Design the bracket that holds a folded-arm clip to the upright side wall of a drone, 600 a year, outdoors. Taking the wall's outer face at mid-height as datum, two M3 screws at 6 mm above and below it go through the wall into a post; the clip is an 8 mm plate that stands square to the wall, its nearer face 8 mm to one side of those screws, and is held by one M4 screw 9.5 mm out from the wall and 4 mm above datum. The drone's other side is a mirror image that the same bracket should serve, covers above and below leave 38 mm of height, and an arm pulled free drags the clip outward with up to 60 N, either 24.6 mm above datum or 17.5 mm below it. A foot on the clip, 34 mm high and centred on datum, bears on the wall and keeps the clip from turning on its screw.

Two faces at a right angle, one on the wall and one on the clip, are what extruded angle already has. I saw 22 mm lengths of 15 × 15 × 3 mm 6061 angle and drill them in a jig.

The heel lies in the plane of the clip's nearer face, so the M3 holes are 8 mm from it along one leg, and the clip's hole is 9.5 mm out along the other. For the mirrored side the bracket is turned upside down, which would put the clip's hole 8 mm too low. A second hole, 4 mm the other side of the middle, cures that and saves a second part.

The lower arm pulls hardest on the bracket, since its 60 N acts 21.5 mm below the clip's screw. The top of the clip's foot, 13 mm above that screw, then presses on the wall with 99 N, and the screw drags the bracket outward with 159 N. This acts at the middle of the clip's thickness, 12 mm from the wall screws. That bends the leg with 1.91 N·m, or 84 MPa across the two 3.4 mm holes. Even if the half nearer the clip's screw took it all, 167 MPa is under the 240 MPa at which 6061-T6 yields. The 22 mm length clears the covers by 8 mm at each end.

CAD program (build123d, mm):

```python
"""Clip bracket. Two holes for the clip's one screw, so that it serves either side."""

from build123d import *

CLEAR = {3: 3.4, 4: 4.5, 5: 5.5}
WALL_T = 1.5
SIDE_WALL_X = 139.5
POST_HOLE_Z = 6
SIDE_POST_Y = 41
CLIP_Y = 29
CLIP_T = 8
ANGLE_LEG, ANGLE_T, ANGLE_L, CLIP_SCREW = 15, 3, 22, (150.5, 4)


def holes(*groups):
    with BuildSketch() as circles:
        for d, places in groups:
            with Locations(*places):
                Circle(d / 2)
    return circles.sketch


ANGLE_X, ANGLE_Y = SIDE_WALL_X + WALL_T, CLIP_Y + CLIP_T / 2  # the bracket's heel

with BuildPart() as bracket:
    with BuildSketch():
        Rectangle(ANGLE_LEG, ANGLE_T, align=(Align.MIN, Align.MIN))
        Rectangle(ANGLE_T, ANGLE_LEG, align=(Align.MIN, Align.MIN))
    extrude(amount=ANGLE_L / 2, both=True)
    for plane, d, spots in ((Plane.XZ, CLEAR[4], [(CLIP_SCREW[0] - ANGLE_X, z) for z in (-CLIP_SCREW[1], CLIP_SCREW[1])]),
                            (Plane.YZ, CLEAR[3], [(SIDE_POST_Y - ANGLE_Y, z) for z in (-POST_HOLE_Z, POST_HOLE_Z)])):
        with BuildSketch(plane):
            add(holes((d, spots)))
        extrude(amount=ANGLE_T, both=True, mode=Mode.SUBTRACT)

result = bracket.part
```
